Design the piece that fixes a servo gearhead to the housing of its coupling on a robot track. On one side the gearhead has a pilot 80 mm in diameter and 3 mm high, a 20 mm shaft and four M6 screws on a 100 mm circle at 45°, which enter 15 mm; on the other, coaxial, the housing has a 60 mm bore and four M5 screw ways on a 70 mm circle at 0 and 90°, whose screws are put in from the gearhead's side before the gearhead goes on. It passes 30 N m and carries 6 kg of gearhead and motor overhanging by about 110 mm, indoors; the gearhead's face is 90 mm square, and the yearly need is 150.

The M5 screws lie under the gearhead's pilot, so the order of assembly shapes the plate: the M5 screws go in first and must vanish below the pilot.

- It is milled from 6061 flat bar, 90 mm square to match the gearhead, and 16 mm thick. That gives the M6 screws their full 15 mm of thread.
- An 80 mm recess, 4 mm deep, centres the 3 mm pilot and leaves 1 mm under it, so the gearhead seats on its flange.
- In the recess's floor, counterbores 9 mm wide and 6 mm deep hide the M5 heads. Another 6 mm of metal remains under them.
- A spigot on the back, 59.95 mm in diameter and 2 mm high, enters the housing's bore with 0.05 mm of play.
- The 28 mm bore clears the shaft by 4 mm all round.
- Spigot and recess have 0.5 mm lead-in chamfers.

CAD program (build123d, mm):

```python
"""Gearhead plate."""

import math
from collections import namedtuple
from build123d import *

DOWN = (0, 0, -1)
ON = (Align.CENTER, Align.CENTER, Align.MIN)
PITCH = {3: 0.5, 4: 0.7, 5: 0.8, 6: 1, 8: 1.25, 12: 1.5}
CLEAR = {3: 3.4, 4: 4.5, 5: 5.5, 6: 6.6, 8: 9}
LEAD_IN = 0.5
SPIGOT_PLAY = 0.05
DRIVE_W = 90
DRIVE_CORNER = 3
ADAPTER_T = 16
LANTERN_BORE, TIE_R, SPIGOT_H, M5_SUNK = 60, 35, 2, 6
GEAR_PILOT = 80
GEAR_PILOT_DEEP = 4
GEAR_CIRCLE = 100


def ring_of(radius, count=4, first=45):
    turns = [math.radians(first + 360 * k / count) for k in range(count)]
    return [(radius * math.cos(a), radius * math.sin(a)) for a in turns]


def octagon(w, corner, r=0):
    a, b = w / 2, w / 2 - corner
    return symmetric([(b, -a, r), (a, -b, r), (a, b, r), (b, a, r)])


def symmetric(half):
    return [*half, *[(-p[0], *p[1:]) for p in reversed(half)]]


def outline(corners, plane=Plane.XY, voids=(), r=0):
    """A sketch from corners (u, v) or (u, v, radius), less its voids; r rounds the corners that name no radius."""
    with BuildSketch(plane) as sketch:
        Polygon(*[p[:2] for p in corners], align=None)
        for p in corners:
            if radius := p[2] if len(p) > 2 else r:
                fillet(sketch.vertices().sort_by_distance((*p[:2], 0))[0], radius)
        for void in voids:
            add(outline(void), mode=Mode.SUBTRACT)
    return sketch.sketch


Holes = namedtuple("Holes", "at along d depth kind blind sunk", defaults=("drill", False, None))


def pilot(holes):
    """Diameter and full depth of the drill that goes first."""
    d = {"drill": holes.d, "ream": holes.d - 0.2, "tap": round(holes.d - PITCH.get(holes.d, 0) + 0.01, 1)}[holes.kind]
    beyond = {"drill": 0, "ream": 0.5, "tap": 2 * PITCH.get(holes.d, 0)}[holes.kind]
    return d, holes.depth + beyond * holes.blind


def drill(table):
    """Cuts the holes of a table into the part that is being built."""
    for holes in table:
        d, depth = pilot(holes)
        with BuildPart() as hole:
            barrel(holes.d, 0, holes.depth)
            if holes.sunk:
                barrel(holes.sunk[0], 0, holes.sunk[1])
            if holes.blind:
                barrel(d, 0, depth)
                with Locations((0, 0, depth)):
                    Cone(d / 2, 0, 0.3 * d, align=ON)
        with Locations(*[Plane(p, z_dir=holes.along) for p in holes.at]):
            add(hole.part, mode=Mode.SUBTRACT)


def barrel(d, z0, z1, mode=Mode.ADD):
    with Locations((0, 0, min(z0, z1))):
        Cylinder(d / 2, abs(z1 - z0), align=ON, mode=mode)


def bore(d, z0, z1):
    barrel(d, z0, z1, Mode.SUBTRACT)


def rims(part, d, *heights):
    """The round edges of that diameter, at those heights along Z if any are given."""
    edges = [e for e in part.edges().filter_by(GeomType.CIRCLE) if abs(2 * e.radius - d) < 0.002]
    return [e for e in edges if not heights or any(abs(e.arc_center.Z - z) < 0.002 for z in heights)]


DRIVE_OUTLINE = octagon(DRIVE_W, DRIVE_CORNER)
TIES = ring_of(TIE_R, first=0)
ADAPTER_BORE = 28
GEARHEAD_PLATE_HOLES = [
    Holes([(x, y, ADAPTER_T - GEAR_PILOT_DEEP) for x, y in TIES], DOWN, CLEAR[5], ADAPTER_T - GEAR_PILOT_DEEP, sunk=(9, M5_SUNK)),
    Holes([(x, y, ADAPTER_T) for x, y in ring_of(GEAR_CIRCLE / 2)], DOWN, 6, ADAPTER_T, "tap"),
]

spigot = LANTERN_BORE - SPIGOT_PLAY
with BuildPart() as part:
    extrude(outline(DRIVE_OUTLINE), ADAPTER_T)
    barrel(spigot, -SPIGOT_H, 0)
    bore(GEAR_PILOT, ADAPTER_T - GEAR_PILOT_DEEP, ADAPTER_T)
    chamfer(rims(part, spigot, -SPIGOT_H) + rims(part, GEAR_PILOT, ADAPTER_T), LEAD_IN)
    bore(ADAPTER_BORE, -SPIGOT_H, ADAPTER_T)
    drill(GEARHEAD_PLATE_HOLES)

result = part.part
```
